The body of an indoor two-wheeled toy robot carries everything else; positions are from the axle's middle, x along it, y rearward, z up. Two 40.7×19.7 mm drive cases enter sideways, lugs seating at x ±46 on screws 48×10 mm apart about y 10.35; a face joins ahead of y −40, above a smile-shaped seam, with screws at x,z (±44, 17.5) and (0, −19.4); a cover closes the end at y 69 with M3 screws at (0, 31), (±53.5, 0), (±35, −48.8); a 97×1.8 mm drawer enters at z −25, stopping at y 21; a 63×58×17 mm cell holder hangs from z −34.2 about y −8.5 on two screws at x 0, 30 mm apart along y, over a 69×66 mm door screwed at y 28.5; a 19 mm glide seats at y 55.5, z −52.5. The wheels stand 129 mm apart, sockets at x 47.5 need access at y 2 to 56, z −43 to −28, the top takes 110 N, each drive 1.08 N m; 50 a year.

Fifty bodies a year with openings on five sides don't repay a mould, so I sinter the shell in PA12 with 1.6 mm walls. Both ends are open, which lets the powder out. A 120 x 75 mm elliptical hull fits between the wheels, and a 101 mm wide tub below it houses the cells.

The drives decide the inside. One tunnel, 41.5 x 20.3 mm, runs from flank to flank, holds both cases over their depth and ties their seats together. The seat floors are 3 mm thick, with bosses 8.5 mm deep for 2.9 mm tapping screws. At 1.08 N m each screw carries only 1,080 / (4 x 24.5) = 11 N.

A duct under the tunnel carries the cell holder on posts and ribs. The drawer's slots are 97.8 x 2.2 mm, for 0.4 mm of play. Where screws are undone for service, and under the glide, 4 mm holes take M3 inserts. The door rests on ledges 2.2 mm thick. The 110 N squeeze is still to be tested.

The part in CadQuery (millimetres):

```python
"""Shell."""

import math
import cadquery as cq

WHEEL_D = 115
AXLE = WHEEL_D / 2
HULL_W, HULL_H, BROW_Y, REAR_Y = 120, 75, -40, 69
GROOVE_X, GROOVE_Z, GROOVE_R = 29.3, 34, 12.6
TUB_W, CHIN_Y, CHIN_Z, CHIN_R = 101, -36, -21.3, 32.5
BLEND_R = 11.3
FLOOR_Z = CHIN_Z - CHIN_R
WALL, PLAY = 1.6, 0.4  # the play outlasts the printers' 0.3
WINDOW_Y, WINDOW_Z, WINDOW_R = (2, 56), (-43, -28), 1.5  # its rear end, which leaves room for a fingertip behind the sensor's plug
SLIT_Y, SLIT_Z, SLIT_H = (-25, 55), -21, 1
SMILE, CHEEK, CHEEK_END = [(0, -23), (19, -19.5), (35.5, -9.5)], [(41.5, -6.3), (45, -5.5)], (52.6, -13.3)  # x and z along the seam's arcs
FACE_SCREWS = [(s * 44, 17.5) for s in (-1, 1)]
FACE_LUG_T = 3
CHIN_SCREW = (0, -19.4)
CHIN_LUG_Y = -64.3
CHIN_LUG_T = 4.6
CHIN_LUG_L = 15
CHIN_HOLE = 2.6
SERVO_X, SERVO_L, SERVO_W, SERVO_SHAFT = 46, 40.7, 19.7, 10
SERVO_MID = SERVO_L / 2 - SERVO_SHAFT
LUG_PITCH = (48, 10)
LUGS = [(SERVO_MID + i * LUG_PITCH[0] / 2, j * LUG_PITCH[1] / 2) for i in (-1, 1) for j in (-1, 1)]
POCKET, POCKET_FLOOR, POCKET_BOSS, LEAD_NOTCH = (55.5, 23.3), 3, 8.5, (13, 5)
TUNNEL = (SERVO_L + 2 * PLAY, SERVO_W + 0.6)
TUNNEL_VENT_X, TUNNEL_VENT, BAY_MOUTH = 33.5, (14, 33), (30, 12)  # the bay between the servos takes what is over of their leads
LEAD_IN = 0.4
PILOT = 1.7
POST_D = 5.5
POST_ROOT_D = 7
PILOT_DEPTH = 7.2
STOUT_PILOT, STOUT_CLEAR, STOUT_BOSS_D = 2.3, 3.3, 7  # 2.9 mm tapping screws
INSERT_D = 4
INSERT_L = 4
INSERT_DEPTH = 6
BOSS_D = 8
BOSS_L = 8
PAD_T = 3.8
SINK = 2.4
COVER_Y, COVER_SEAT = REAR_Y - WALL, REAR_Y - PAD_T
LOW_SCREWS = [(s * 35, -48.8) for s in (-1, 1)]  # their bosses stay 1 under the controller's solder tails as the tray slides in
COVER_BOSSES = [((0, 31), 90), ((-53.5, 0), 180), ((53.5, 0), 0), *[(place, -90) for place in LOW_SCREWS]]  # x and z, the way to the wall
COVER_SCREWS = [place for place, _ in COVER_BOSSES]
GLIDE_Y = 55.5
GLIDE_D = 19
GLIDE_H = 5
GLIDE_SEAT = GLIDE_H - AXLE
TRAY_Z = -25
TRAY_T = 1.8
TRAY_FRONT = 21
RAIL_W = 3
RAIL_T = 1.4
RAIL_STOP = 2
TRAY_W, RAILS_APART = TUB_W - 2 * (WALL + PLAY), TUB_W - 2 * (WALL + RAIL_W)
DUCT_W = 20
HOLDER_Y = -8.5
HOLDER_Z = -34.2
HOLDER_W = 63
HOLDER_L = 58
HOLDER_SCREWS = 30
HOLDER_RIBS = 44
HOLDER_ROOM = (HOLDER_W + 1.6, HOLDER_L + 3.4)  # takes holders up to 59.5 long, with their rivets
CELL_PITCH = 15
DOOR_W = 69
DOOR_Y = (-41, 25)
DOOR_LEDGE = 2.2
DOOR_EAR = 13
DOOR_RIB = 3
TONGUE_W = 20
TONGUE_L = 4
DOOR_SCREW_Y = 28.5
WAIST_L = 4.5
WASHER_D = 6.4
DOOR_SEAT = SINK + WAIST_L


def across(y):
    """The plane across the body at y, with x and z as its axes; it looks forward."""
    return cq.Workplane("XZ", origin=(0, y, 0))


def middle(span):
    return (span[0] + span[1]) / 2


def extent(span):
    return span[1] - span[0]


def along(edge, test):
    return all(test(p) for p in edge.positions([0.1, 0.5, 0.9]))


def on_hull(p, inset=0):
    a, b = HULL_W / 2 - inset, HULL_H / 2 - inset
    return abs(math.hypot(p.x / a, min(p.y - BROW_Y, 0) / b, p.z / b) - 1) < 5e-4


def skin(inset=0, rear=REAR_Y):
    """The body as one solid, or the room that lies inset under its surface."""
    r = CHIN_R - inset
    tub = (
        cq.Workplane("YZ", origin=(inset - TUB_W / 2, 0, 0))
        .moveTo(CHIN_Y, CHIN_Z + r)
        .threePointArc((CHIN_Y - r, CHIN_Z), (CHIN_Y, CHIN_Z - r))
        .lineTo(rear, CHIN_Z - r)
        .lineTo(rear, CHIN_Z + r)
        .close()
        .extrude(TUB_W - 2 * inset)
        .faces("|X")
        .edges("not >Y")
        .fillet(BLEND_R - inset)
    )
    a, b = HULL_W / 2 - inset, HULL_H / 2 - inset
    brow = (
        across(BROW_Y)
        .ellipseArc(a, b, 0, 180, startAtCurrent=False)
        .close()
        .revolve(180, (0, 0, 0), (1, 0, 0))
    )
    barrel = (
        across(BROW_Y)
        .ellipseArc(a, b, 0, 180, startAtCurrent=False)
        .moveTo(0, 0)
        .ellipseArc(a, b, 180, 360, startAtCurrent=False)
        .wire()
        .extrude(BROW_Y - rear)
    )
    grooves = (
        across(HULL_W)
        .pushPoints([(-GROOVE_X, GROOVE_Z), (GROOVE_X, GROOVE_Z)])
        .circle(GROOVE_R + inset)
        .extrude(2 * HULL_W)
    )

    def in_groove(p):
        return abs(math.hypot(abs(p.x) - GROOVE_X, p.z - GROOVE_Z) - GROOVE_R - inset) < 1e-3

    body = (
        brow.union(barrel)
        .cut(grooves)
        .edges()
        .filter(lambda e: along(e, lambda p: in_groove(p) and on_hull(p, inset)))
        .fillet(BLEND_R - inset)
        .union(tub)
    )
    if not inset:
        tub_skin = tub.shells().val()

        def on_tub(p):
            return cq.Vertex.makeVertex(p.x, p.y, p.z).distance(tub_skin) < 1e-3

        body = (
            body.edges()
            .filter(lambda e: along(e, lambda p: p.z < 0 and on_hull(p) and on_tub(p)))
            .fillet(BLEND_R)  # the smile
        )
    return body


def socket_hole(start, way, d, depth):
    """What a hole with a lead-in takes away, from its start on along its way."""
    start, way = cq.Vector(*start), cq.Vector(*way)
    lead_in = cq.Solid.makeCone(d / 2 + LEAD_IN, d / 2, LEAD_IN, start, way)
    return cq.Workplane(obj=cq.Solid.makeCylinder(d / 2, depth, start, way)).union(cq.Workplane(obj=lead_in))


def wall_bosses(y, places, d, length):
    """Round bosses that each run on into the wall, the way that its angle says."""
    bosses = across(y)
    for (x, z), angle in places:
        a = math.radians(angle)
        bosses = bosses.moveTo(x + d / 2 * math.cos(a), z + d / 2 * math.sin(a)).slot2D(2 * d, d, angle)
    return bosses.extrude(length)


def chin_lug(y):
    return across(y).moveTo(CHIN_SCREW[0], CHIN_SCREW[1] + (POST_D - CHIN_LUG_L) / 2).slot2D(CHIN_LUG_L, POST_D, 90)


def face_zone(more):
    """All that lies ahead of the brow and above the smile."""
    x, z = CHEEK[-1]
    dx, dz = CHEEK_END[0] - x, z - CHEEK_END[1]
    r = (dx**2 + dz**2) / (2 * dz)  # the last arc sets out level
    a = math.atan2(dz, dx)
    return (
        across(BROW_Y)
        .moveTo(*SMILE[0])
        .threePointArc(*SMILE[1:])
        .threePointArc(*CHEEK)
        .threePointArc((x + r * math.sin(a), z - r * (1 - math.cos(a))), CHEEK_END)
        .lineTo(CHEEK_END[0], -HULL_H)
        .lineTo(HULL_W, -HULL_H)
        .lineTo(HULL_W, HULL_H)
        .lineTo(0, HULL_H)
        .mirrorY()
        .offset2D(more)
        .extrude(HULL_H)
    )


def door_zone(more, height):
    ear = (
        cq.Workplane(origin=(0, DOOR_SCREW_Y - DOOR_EAR / 2, FLOOR_Z))
        .slot2D(2 * (DOOR_EAR + more), DOOR_EAR + 2 * more, 90)
        .extrude(height)
    )
    return (
        cq.Workplane(origin=(0, middle(DOOR_Y), FLOOR_Z))
        .rect(DOOR_W + 2 * more, extent(DOOR_Y) + 2 * more)
        .extrude(height)
        .edges("|Z")
        .fillet(2 + more)
        .union(ear)
    )


def floor_post(y, r, height):
    return cq.Workplane(origin=(0, y, FLOOR_Z)).circle(r).extrude(height)


holder_posts = [(0, HOLDER_Y + s * HOLDER_SCREWS / 2) for s in (-1, 1)]
# The room inside, less its servo pockets, tunnel, duct, bosses, rails and ledges
room = skin(WALL, REAR_Y + 1)
for s in (1, -1):
    room = room.cut(
        cq.Workplane(origin=(s * (SERVO_X - POCKET_FLOOR + HULL_W / 8), SERVO_MID, 0))
        .box(HULL_W / 4, POCKET[0] + 2 * WALL, POCKET[1] + 2 * WALL)
        .edges("|X")
        .fillet(2)
    )
    room = room.cut(
        cq.Workplane("YZ", origin=(s * (SERVO_X - POCKET_BOSS), 0, 0))
        .pushPoints(LUGS)
        .circle(STOUT_BOSS_D / 2)
        .extrude(s * POCKET_BOSS)
    )
room = room.cut(
    cq.Workplane(origin=(0, SERVO_MID, 0))
    .box(2 * SERVO_X, TUNNEL[0] + 2 * WALL, TUNNEL[1] + 2 * WALL)
    .edges("|X")
    .fillet(2)
)
# The duct for the face's leads hangs from the tunnel, and carries the battery holder on posts and ribs
duct = (
    cq.Workplane(origin=(0, HOLDER_Y, TRAY_Z))
    .box(DUCT_W + 2 * WALL, HOLDER_RIBS + WALL, -TUNNEL[1] / 2 - WALL / 2 - TRAY_Z, centered=(True, True, False))
    .cut(
        cq.Workplane(origin=(0, HOLDER_Y, TRAY_Z + TRAY_T))
        .box(DUCT_W, HOLDER_RIBS + WALL, -TRAY_Z, centered=(True, True, False))
    )
)
room = room.cut(duct)
room = room.cut(
    cq.Workplane(origin=(0, 0, HOLDER_Z)).pushPoints(holder_posts).circle(POST_ROOT_D / 2).extrude(TRAY_Z - HOLDER_Z)
)
room = room.cut(
    cq.Workplane(origin=(0, HOLDER_Y, HOLDER_Z)).rect(WALL, HOLDER_RIBS).extrude(TRAY_Z - HOLDER_Z)
)
# Each rib falls from its flat top toward both ends
rib_l, rib_flat, rib_low, rib_high = 3.5 * CELL_PITCH, DUCT_W + 2 * WALL, 2 * WALL, TRAY_Z - HOLDER_Z
for s in (-1, 1):
    room = room.cut(
        cq.Workplane("XZ", origin=(0, HOLDER_Y + s * HOLDER_RIBS / 2 + WALL / 2, HOLDER_Z))
        .polyline([
            (rib_l / 2, 0), (rib_l / 2, rib_low), (rib_flat / 2, rib_high),
            (-rib_flat / 2, rib_high), (-rib_l / 2, rib_low), (-rib_l / 2, 0),
        ])
        .close()
        .extrude(WALL)
    )
room = room.cut(wall_bosses(BROW_Y, [(place, 90) for place in FACE_SCREWS], STOUT_BOSS_D, -FACE_LUG_T))
room = room.cut(chin_lug(CHIN_LUG_Y + CHIN_LUG_T).extrude(CHIN_R))
room = room.cut(wall_bosses(COVER_SEAT, COVER_BOSSES, BOSS_D, BOSS_L))
room = room.cut(
    across(COVER_Y - PLAY)
    .pushPoints([(s * TUB_W / 2, TRAY_Z + (TRAY_T + PLAY) / 2) for s in (-1, 1)])
    .rect(TUB_W - RAILS_APART, TRAY_T + PLAY + 2 * RAIL_T)
    .extrude(COVER_Y - PLAY - TRAY_FRONT + RAIL_STOP)
)
# The door lies on a ledge along both sides and right across the front, but for the way of its tongue
ledge = (
    cq.Workplane(origin=(0, DOOR_Y[0] - 2 * TONGUE_L, FLOOR_Z))
    .box(DOOR_W + 2 * DOOR_LEDGE, extent(DOOR_Y) + 2 * TONGUE_L - DOOR_RIB - PLAY, PAD_T, centered=(True, False, False))
    .cut(
        cq.Workplane(origin=(0, DOOR_Y[0] - 2 * TONGUE_L, FLOOR_Z))
        .box(TONGUE_W + 4 * PLAY, extent(DOOR_Y) * 3, PAD_T, centered=(True, True, False))
    )
)
room = (
    room.cut(ledge)
    .cut(floor_post(DOOR_SCREW_Y, DOOR_EAR / 2 + PLAY + WALL, PAD_T + WALL))
    .cut(floor_post(DOOR_SCREW_Y, WASHER_D / 2 + PLAY + WALL, DOOR_SEAT + INSERT_L))
    .cut(floor_post(GLIDE_Y, (GLIDE_D + PLAY) / 2 + WALL, GLIDE_SEAT + WALL - FLOOR_Z))
    .cut(floor_post(GLIDE_Y, BOSS_D / 2, GLIDE_SEAT + INSERT_L + PLAY - FLOOR_Z))
)

shell = skin().cut(room).cut(face_zone(PLAY))
# The chin's lug rises from its foot behind the face's lowest boss
shell = shell.union(chin_lug(CHIN_LUG_Y).moveTo(*CHIN_SCREW).circle(CHIN_HOLE / 2).extrude(-CHIN_LUG_T))
# Servo openings in the flanks
for s in (1, -1):
    shell = shell.cut(
        cq.Workplane(origin=(s * (SERVO_X + HULL_W / 8), SERVO_MID, 0))
        .box(HULL_W / 4, *POCKET)
        .edges("|X")
        .fillet(0.5)
    )
# The tunnel's bore, a notch for the leads, the mouths of their bay, and vents
bore = (
    cq.Workplane(origin=(0, SERVO_MID, 0))
    .box(2 * SERVO_X, *TUNNEL)
    .union(cq.Workplane(origin=(0, -SERVO_SHAFT, 0)).box(2 * SERVO_X, *LEAD_NOTCH))
)
shell = (
    shell.cut(bore)
    .edges("|Y")
    .filter(lambda e: abs(abs(e.Center().x) - SERVO_X) < 1e-6 and abs(abs(e.Center().z) - TUNNEL[1] / 2) < 1e-6)
    .chamfer(LEAD_IN)
)
shell = shell.cut(
    cq.Workplane(origin=(0, SERVO_MID, 0))
    .box(BAY_MOUTH[0], TUNNEL[0] + 4 * WALL, BAY_MOUTH[1])
    .edges("|Y")
    .fillet(3)
)
for x in (-TUNNEL_VENT_X, TUNNEL_VENT_X):
    shell = shell.cut(
        cq.Workplane(origin=(x, SERVO_MID, 0))
        .box(*TUNNEL_VENT, TUNNEL[1] + 4 * WALL)
        .edges("|Z")
        .fillet(4)
    )
# Service window on the right, and a slit in each side blend
shell = shell.cut(
    cq.Workplane(origin=(TUB_W / 2, middle(WINDOW_Y), middle(WINDOW_Z)))
    .box(2 * (WALL + 1), extent(WINDOW_Y), extent(WINDOW_Z))
    .edges("|X")
    .fillet(WINDOW_R)
)
for s in (-1, 1):
    shell = shell.cut(
        cq.Workplane("YZ", origin=(s * TUB_W / 2 - 2 * RAIL_W, middle(SLIT_Y), SLIT_Z))
        .slot2D(extent(SLIT_Y), SLIT_H)
        .extrude(4 * RAIL_W)
    )
# Tray slots
shell = shell.cut(
    cq.Workplane(origin=(0, TRAY_FRONT, TRAY_Z))
    .box(TRAY_W + 2 * PLAY, REAR_Y - TRAY_FRONT, TRAY_T + PLAY, centered=(True, False, False))
)
# Battery opening in the belly, with the pockets of the door's ear and washer
shell = shell.cut(door_zone(PLAY, WALL))
opening = (
    door_zone(PLAY, PAD_T)
    .intersect(
        cq.Workplane(origin=(0, HOLDER_Y - HOLDER_ROOM[1] / 2, FLOOR_Z))
        .box(HOLDER_ROOM[0], 2 * HOLDER_L, PAD_T, centered=(True, False, False))
    )
    .union(
        cq.Workplane(origin=(0, DOOR_Y[0] - PLAY, FLOOR_Z))
        .box(TONGUE_W + 4 * PLAY, 2 * TONGUE_L, PAD_T, centered=(True, False, False))
    )
)
shell = shell.cut(opening)
shell = shell.cut(
    cq.Workplane(origin=(0, HOLDER_Y, FLOOR_Z)).box(*HOLDER_ROOM, DOOR_SEAT, centered=(True, True, False))
)
shell = shell.cut(floor_post(DOOR_SCREW_Y, WASHER_D / 2 + PLAY, DOOR_SEAT))
# Holes for the glide, inserts and screws
for places, z, d, depth in (
    ([(0, GLIDE_Y)], FLOOR_Z, GLIDE_D + PLAY, GLIDE_SEAT - FLOOR_Z),
    ([(0, GLIDE_Y)], GLIDE_SEAT, INSERT_D, INSERT_DEPTH),
    ([(0, DOOR_SCREW_Y)], FLOOR_Z + DOOR_SEAT, INSERT_D, INSERT_DEPTH),
    (holder_posts, HOLDER_Z, PILOT, PILOT_DEPTH),
):
    for x, y in places:
        shell = shell.cut(socket_hole((x, y, z), (0, 0, 1), d, depth))
for s in (1, -1):
    for y, z in LUGS:
        shell = shell.cut(socket_hole((s * SERVO_X, y, z), (-s, 0, 0), STOUT_PILOT, POCKET_BOSS))
for y, places, d, depth in (
    (COVER_SEAT, COVER_SCREWS, INSERT_D, INSERT_DEPTH),
    (BROW_Y + FACE_LUG_T, FACE_SCREWS, STOUT_CLEAR, FACE_LUG_T),
):
    for x, z in places:
        shell = shell.cut(socket_hole((x, y, z), (0, -1, 0), d, depth))

result = shell
```
